Two cross shafts turn through 60° in the tray of a breaker's key lock, which makes 3,000 a year for dry cabinets; the rear one carries a stop blade and a lever, the front one a lever only. Measured from the outer face of the tray's left flange, the flanges stand at 0 to 2.5 mm with a 6.0 mm round hole and at 78.5 to 81 mm with a 7.2 mm one, while blade and lever, each 2.5 mm thick with a hexagon hole 6.05 mm across flats, are centred at 28.3 and 53 mm and already stand in place when the shaft is pushed in from the right. A forced key twists the rear shaft with 2.5 N m, and a shoved breaker presses on it at the blade with up to 560 N, until the blade's hub lands on the tray and takes a share.

Blade and lever must turn together yet go on while the shaft slides through them. Bright hexagon bar, 6 mm across flats, does this without keys or cross pins. It is 11SMnPb30, sawn, turned at one end and zinc-plated.

The hexagon is 82.2 mm long and runs directly in the right flange: its corners measure 6.93 mm in the 7.2 mm hole. The left end is turned to 5.8 mm, which passes both hexagon holes and runs in the 6.0 mm bore. A groove 4 mm in diameter takes a clip outside that flange, and the hexagon's shoulder stops the shaft the other way. The right end stands 5 mm out of the tray.

The weak point is the shove. If the rear shaft carried all of it, bending would be 560 × 27 × 51.5 / 78.5 ≈ 9,900 N mm, or roughly 400 MPa at about 24 mm³. It therefore depends on the hub landing on the tray, which has to be tested.

CAD program (build123d, mm):

```python
"""Hexagon shaft, standing on its right end: z = 0 lies 86 mm right of the left flange's outer face, and z runs to the left."""

from build123d import *

PLAY = 0.2
BREAK = 0.3
PIN = 5.8
CLIP, SMALL_CLIP = (4, 9, 0.7), (3.2, 7, 0.6)  # DIN 6799 groove, outside, thickness
GROOVE, SMALL_GROOVE = [(d, t + 0.05) for d, _, t in (CLIP, SMALL_CLIP)]
TRAY_W = 81
HEX = 6
SHAFT_OUT = 5
TIP = (PIN, 1.3)
SHAFT_END = [(PIN, 4), GROOVE, TIP]
SHAFT_L = TRAY_W + SHAFT_OUT + PLAY - SHAFT_END[0][1]
Z = Vector(0, 0, 1)


def reach(steps, count=None):
    """Length of the first steps of a turned piece."""
    return sum(length for _, length in steps[:count])


def between(u0, u1, v0, v1, mode=Mode.ADD):
    """Sketches a rectangle by its four sides."""
    Polygon((u0, v0), (u1, v0), (u1, v1), (u0, v1), align=None, mode=mode)


def hexagon(flats, mode=Mode.ADD):
    RegularPolygon(flats / 2, 6, major_radius=False, mode=mode)


def turned(steps, bore=0):
    """A stepped pin or bush along z, chamfered at its tip."""
    with BuildPart() as pin:
        with BuildSketch(Plane.XZ) as half:
            for i, (d, length) in enumerate(steps):
                between(bore / 2, d / 2, reach(steps, i), reach(steps, i) + length)
            chamfer(half.vertices().group_by(Axis.Y)[-1].sort_by(Axis.X)[-1], BREAK)
        revolve(axis=Axis.Z)
    return pin.part


with BuildPart() as shaft:
    with BuildSketch():
        hexagon(HEX)
    extrude(amount=SHAFT_L)
    with Locations(Z * SHAFT_L):
        add(turned(SHAFT_END))

result = shaft.part
```
